Design the ring that fixes a robot's shoulder reducer to its base. Heights are from the base's ledge, on the joint's axis.

1. Below: the ledge has a 108 mm seat, 14 deep, round an 86 mm bore. Eight M6 screws come up through it on a 97 mm circle, from 0°. A 4.2 mm hole at 22.5° on that circle takes a 4 mm dowel.
2. Above: the reducer's fixed ring, 85 mm across, sits at height 14, with sixteen M4 threads on 77 mm from 0°. Its O-ring needs a flat face from 66 to 70 mm diameter.
3. A motor adapter, 85 mm across with a 62.94 mm spigot, comes from below and seats at height 4. Four long M4 screws pass from it into the reducer at 67.5°, 112.5°, 247.5° and 292.5°.
4. The motor's 62 mm cam must pass through.
5. Loads: 137 N m of torque, 175 N m of tilting.
6. Quantity: 1,000 a year.

Three fits must share one axis: the base's seat, the reducer's ring and the adapter's spigot. That makes this a turned part, with all three cut in one chucking from 6061-T6, and the holes milled afterwards.

The outside is 107.84 mm, and a 3 mm rim above the base centres the reducer's 85 mm ring. The bore is 63 mm, which guides the spigot and lets the 62 mm cam through. Underneath, a recess 86 mm wide and 4 deep takes the adapter.

Twelve M4 screws hold the reducer from below. Their 4.5 mm deep counterbores sink the 4 mm heads, so the adapter seats flat, and 5.5 mm of metal stays under each head. At 137 N m they share 137 / 0.0385 = 3.6 kN, or 300 N each, held by friction. The eight M6 threads run through the full 17 mm. Under 175 N m the worst of them sees 4 × 175 / (8 × 0.097) = 0.9 kN. A pressed dowel sets the angle.

The part in OpenSCAD (millimetres):

```openscad
// Motor flange.

$fn = 96;

LEAD_IN = 0.5;
REAMED = 0.2;  // left in a hole for the reamer
CLEARANCE_M4 = 4.5;  // ISO 273
CAP_CBORE = [7.5, 4.5];
LEDGE_BORE = 86;
J1_SPLINE = 85;
J1_IN_PCD = 77;
J1_FIRST_HOLE = 0;
SPLINE_HOLES = 16;
FLANGE_D = 108;
FLANGE_T = 14;
FLANGE_RIM = 3;
FLANGE_PCD = 97;
FLANGE_SCREWS = 8;
FLANGE_BORE = 63;  // the wave generator passes the bore, so that the motor comes out downward and the arm stays on
FLANGE_RECESS = 4;
FLANGE_DOWEL_ANGLE = 22.5;
ADAPTER_HOLES = [3, 5, 11, 13];  // of the reducer's sixteen threads, numbered from 0 at 0°, these take the adapter's long screws
DOWEL_D = 4;  // ISO 2338
DOWEL_L = 12;
PRESS = 0.02;
FLANGE_PLAY = 0.16;
eps = 0.01;

r = (FLANGE_D - FLANGE_PLAY) / 2;
bore = FLANGE_BORE / 2;
recess = LEDGE_BORE / 2;
seat = J1_SPLINE / 2;
top = FLANGE_T + FLANGE_RIM;

function drill_point(d) = d / 2 / tan(59);

module polar(r, degrees) {
    rotate([0, 0, degrees]) translate([r, 0, 0]) children();
}

// A blind reamed hole from z = 0 upward, with the end of its core hole.
module reamed_hole(d, depth) {
    core = round(d) - REAMED;
    rotate_extrude()
        polygon([
            [0, -eps], [d / 2, -eps], [d / 2, depth], [core / 2, depth],
            [core / 2, depth + 1], [0, depth + 1 + drill_point(core)]
        ]);
}

module body() {
    rotate_extrude($fn = 288)
        polygon([
            [recess, 0], [r - LEAD_IN, 0], [r, LEAD_IN],
            [r, top - LEAD_IN], [r - LEAD_IN, top],
            [seat + LEAD_IN, top], [seat, top - LEAD_IN],
            [seat, FLANGE_T], [bore, FLANGE_T],
            [bore, FLANGE_RECESS + 2 * LEAD_IN], [bore + LEAD_IN, FLANGE_RECESS],
            [recess, FLANGE_RECESS]
        ]);
}

difference() {
    body();

    for (k = [0 : SPLINE_HOLES - 1])
        polar(J1_IN_PCD / 2, J1_FIRST_HOLE + k * 360 / SPLINE_HOLES) {
            cylinder(d = CLEARANCE_M4, h = FLANGE_T + eps);
            if (len(search(k, ADAPTER_HOLES)) == 0)
                translate([0, 0, FLANGE_RECESS - eps])
                    cylinder(d = CAP_CBORE[0], h = CAP_CBORE[1] + eps);
        }

    for (k = [0 : FLANGE_SCREWS - 1])
        polar(FLANGE_PCD / 2, k * 360 / FLANGE_SCREWS)
            translate([0, 0, -eps])
                cylinder(r = 3, h = top + 2 * eps);

    polar(FLANGE_PCD / 2, FLANGE_DOWEL_ANGLE)
        reamed_hole(DOWEL_D - PRESS, DOWEL_L / 2 + 1);
}
```
